An intermediate gear passes the drive between two others in a robot's wrist, all three axes in one line.

- Driver: module 1, 17 teeth, 20°, axis 18.5 mm to one side.
- Driven wheel: module 1, 24 teeth, axis 22 mm to the other side.
- Both mesh over a face 6 mm wide; call its inner side 0.
- The gear turns on a 4 x 13 x 5 mm ball bearing on a fixed pin. The bearing lies from 0.2 to 5.2 mm and must be tight in the gear. Its inner ring, 7 mm across, stands still.
- Chamber: walls 12.4 mm from the axis, floor at -0.5 mm, cover at 7.3 mm.
- Peak tooth force: 133 N at each mesh, reversing; up to 1,030 rpm, in grease.
- Play at the tool matters, so backlash must be small.
- 400 a year.

Both centre distances give the same answer: 20 teeth, 22 mm over the tips. That clears the chamber's walls by 1.4 mm.

The bearing fits inside the gear, since there is no height for it beside the teeth. A 13 mm bore under a 17.5 mm root circle leaves a rim of 2.25 mm, as thick as the teeth are high. The tangential forces of the two meshes add up on the bearing, to 266 N at the peak.

The bore is 0.01 mm under size, a light press that does not squeeze so small a bearing. A lip 0.8 mm thick stops the outer ring at 5.2 mm. Its 11.4 mm hole stays well clear of the still inner ring.

Against the 17-tooth driver the flanks see about 660 MPa, close to the 750 MPa or so that 42CrMo4 bears as sold, so the teeth are induction hardened. The bore is ground after that, true to the teeth. The teeth are cut 0.03 mm thin, which leaves a little play for what the hardening moves.

The model, in build123d:

```python
"""J6 idler."""

import math
from typing import NamedTuple
from build123d import *

XY = Plane.XY
XZ = Plane.XZ
CUT = Mode.SUBTRACT
TIGHT = 0.02  # interference of dowels and the larger bearing rings; the miniature rings have half


class Round(NamedTuple):
    """A circle that an outline runs round. Its other points are corners, (u, v) or (u, v, radius)."""
    u: float
    v: float
    r: float


def polar(r, angle, centre=(0, 0)):
    return centre[0] + r * math.cos(math.radians(angle)), centre[1] + r * math.sin(math.radians(angle))


J6_BACKLASH = 0.03
J6_MODULE = 1
J6_TEETH = (17, 20, 24)
J6_GEAR_WIDTH = 6
BEARING_624 = (4, 13, 5)
IDLER_BORE, IDLER_SEAT = BEARING_624[1] - TIGHT / 2, 5.2
IDLER = [(6.8, 0), (10.7, 0), (11, 0.3), (11, 5.7), (10.7, 6), (5.7, 6), (5.7, IDLER_SEAT), (IDLER_BORE / 2, IDLER_SEAT), (IDLER_BORE / 2, 0.3)]


def border(points, inset=0):
    """An outline, moved inward by inset: (start, middle, end) of the arc at each of its points; all alike at a sharp corner."""
    spots, count = [complex(*p[:2]) for p in points], len(points)
    hand = -1 if sum((a.conjugate() * b).imag for a, b in zip(spots, spots[1:] + spots[:1])) < -1e-6 else 1
    radii = [p.r if isinstance(p, Round) else 0 for p in points]
    sides = []  # the outward normal of each straight, and its distance from the origin
    for k in range(count):
        run = spots[(k + 1) % count] - spots[k]
        lean = (radii[k] - radii[(k + 1) % count]) / abs(run)
        normal = run / abs(run) * complex(lean, -hand * math.sqrt(1 - lean**2))
        sides.append((normal, (normal.conjugate() * spots[k]).real + radii[k] - inset))
    arcs = []
    for k, point in enumerate(points):
        (n0, c0), (n1, c1) = sides[k - 1], sides[k]
        turn = (n0.conjugate() * n1).imag
        if radii[k]:
            centre, r, middle = spots[k], radii[k] - inset, (n1 - n0) * -1j * hand
        else:
            r = point[2] if len(point) > 2 else 0
            r = r and (max(r - inset, 0.5) if turn * hand > 0 else -max(r + inset, 0.5))
            centre, middle = 1j * (n0 * (c1 - r) - n1 * (c0 - r)) / turn, n0 + n1
        arcs.append([(p.real, p.imag) for p in (centre + r * n0, centre + r * middle / abs(middle), centre + r * n1)])
    return arcs


def outline(points, inset=0):
    arcs, edges = border(points, inset), []
    for (start, middle, end), following in zip(arcs, arcs[1:] + arcs[:1]):
        if math.dist(start, end) > 1e-6:
            edges.append(Edge.make_three_point_arc(start, middle, end))
        if math.dist(end, following[0]) > 1e-6:
            edges.append(Edge.make_line(end, following[0]))
    return Face(Wire(edges))


def spun(profile, place=Location()):
    return Solid.revolve(XZ * outline(profile), 360, Axis.Z).moved(place)


def turned(profile, place=Location(), mode=Mode.ADD):
    """A revolve of (radius, z) points about the z axis of place."""
    add(spun(profile, place), mode=mode)


def gear_outline(module, teeth, backlash):
    """Involute teeth of 20 degrees with rounded roots; the first stands on +x."""
    pitch = module * teeth / 2
    base, tip, root = pitch * math.cos(math.radians(20)), pitch + module, pitch - 1.25 * module

    def half(r):
        roll = lambda at: math.sqrt(max(at**2 / base**2 - 1, 0)) - math.acos(min(base / at, 1))
        return math.degrees((math.pi * module / 4 - backlash / 2) / pitch + roll(pitch) - roll(r))

    start = root + 0.38 * module
    foot = min(half(start) + math.degrees(0.33 * module / root), 170 / teeth)
    flank = [(root, foot), (root + 0.11 * module, half(start) + 0.32 * (foot - half(start))), (start, half(start)), *((r, half(r)) for r in (pitch - 0.4 * module, pitch, pitch + 0.5 * module, tip))]
    edges = []
    for k in range(teeth):
        path = [*(polar(r, 360 * k / teeth - a) for r, a in flank), polar(tip, 360 * k / teeth), *(polar(r, 360 * k / teeth + a) for r, a in flank[::-1]), polar(root, 360 * (k + 0.5) / teeth), polar(root, 360 * (k + 1) / teeth - foot)]
        edges += [Edge.make_spline([Vector(p) for p in path[:7]]), Edge.make_three_point_arc(*path[6:9]), Edge.make_spline([Vector(p) for p in path[8:15]]), Edge.make_three_point_arc(*path[14:])]
    return Face(Wire(edges))


def cut_teeth(module, teeth, start, end, backlash):
    gaps = Face(Wire.make_circle(module * (teeth / 2 + 3)), [gear_outline(module, teeth, backlash).outer_wire()])
    extrude(XY.offset(start - 0.1) * gaps, end - start + 0.2, dir=(0, 0, 1), mode=CUT)


with BuildPart() as idler:
    turned(IDLER)
    cut_teeth(J6_MODULE, J6_TEETH[1], 0, J6_GEAR_WIDTH, J6_BACKLASH)

result = idler.part
```
